- Covers the top of a pump box and works as its three keys, for patients with poor touch and sight. The key at y = -35 is power, and also stops the glove that the box drives; force is at y = -17 and speed at y = 1.
- It lies in a recess of the lid, 65.2 x 105.2 mm, 0.3 mm deep, with 11.6 mm corners. Datum: centre of the recess floor.
- Under each key the lid has a 10 mm hole, at x = 0, y = -35, -17 and 1. In it stands a switch plunger, 3.5 mm across, with its top 0.5 mm above the floor and a travel of 0.25 mm.
- Five indicator lights shine up through 2.6 mm bores at y = 17. They should show when lit and vanish when dark.
- Spilt drinks must not get through. Keys should need about 5 N, and no more than 10 N.
- 30,000 a year.

Loose keys would need gaps, and gaps let a drink in. I make the panel one closed sheet and emboss the keys in it. Smoked polycarbonate film, 0.3 mm thick, hides the lights until they are lit, and takes a sharp shape from a heated tool.

Each key is a pillow 14 mm across and 0.6 mm high, with sides at 50°, so that a finger finds it without looking. It is wider than the 10 mm hole, so the film can be stuck to the lid all round it. With 0.05 mm adhesive tape under the film, its underside stands 0.1 + 0.05 = 0.15 mm above the plunger, so the switch isn't held down at rest. A press moves the film by 0.15 + 0.25 = 0.4 mm, less than the pillow's height, so it doesn't bottom on the lid first. I expect about 5 N for film and switch together, to be measured.

The outline is 64.8 x 104.8 mm, which leaves 0.2 mm all round in the recess, and the film stands above the lid's rim only by the tape's 0.05 mm.

The three pillows are alike, and by themselves wouldn't tell a patient which key stops the glove. So a bar 14 x 3 mm with round ends, embossed 0.6 mm high at y = -46, marks the power key. It lies over solid lid, 2.5 mm from the pillow's edge, and a finger can count on from it to force and speed.

For the eye, a white symbol about 8 mm high stands beside each key, centred at x = -15: the power sign, a fist for force and a double arrow for speed. There the film stays flat, so the embossing doesn't stretch the print. I have the symbols printed in hard-wearing ink on the front of the film: on the back, the smoked film would hide them as it hides the unlit lights.

CAD program (CadQuery, mm):

```python
"""Key panel. One closed sheet, stuck down all round each key."""

import math
import cadquery as cq

BOX_W = 70
BOX_L = 110
BOX_R = 14
BOX_WALL = 2.4
FILM = 0.3
PLAY = 0.2
KEY_D = 14
KEY_PITCH = 18
KEY_FIRST = -35
BAR_L, BAR_W, BAR_Y = 14, 3, -46                             # a raised bar tells the power key, which also stops the glove, by touch
EMBOSS, EMBOSS_SLOPE = 0.6, 50                               # the keys are pillows in the unbroken key panel
KEYS = {name: KEY_FIRST + k * KEY_PITCH for k, name in enumerate(("power key", "force key", "speed key"))}


def slope(degrees):
    return math.tan(math.radians(degrees))


def embossed(inset, z):
    """The three pillows and the bar, raised from that height, or so much further in."""
    less = inset * slope(EMBOSS_SLOPE / 2)
    pillows = (
        cq.Workplane("XY")
        .workplane(offset=z)
        .pushPoints([(0, y) for y in KEYS.values()])
        .circle(KEY_D / 2 - less)
        .extrude(EMBOSS, taper=90 - EMBOSS_SLOPE)
        .faces(">Z")
        .edges()
        .fillet(1 - inset)
    )
    bar = (
        cq.Workplane("XY")
        .workplane(offset=z)
        .center(0, BAR_Y)
        .slot2D(BAR_L - 2 * less, BAR_W - 2 * less)
        .extrude(EMBOSS, taper=90 - EMBOSS_SLOPE)
    )
    return pillows.union(bar)


# Printed on the front: a white symbol about 8 mm high beside each key, centred at x = -15
inset = BOX_WALL + PLAY
film = (
    cq.Workplane("XY")
    .rect(BOX_W - 2 * inset, BOX_L - 2 * inset)
    .extrude(FILM)
    .edges("|Z")
    .fillet(BOX_R - inset)
    .union(embossed(0, FILM))
    .cut(embossed(FILM, 0))
)

result = film
```
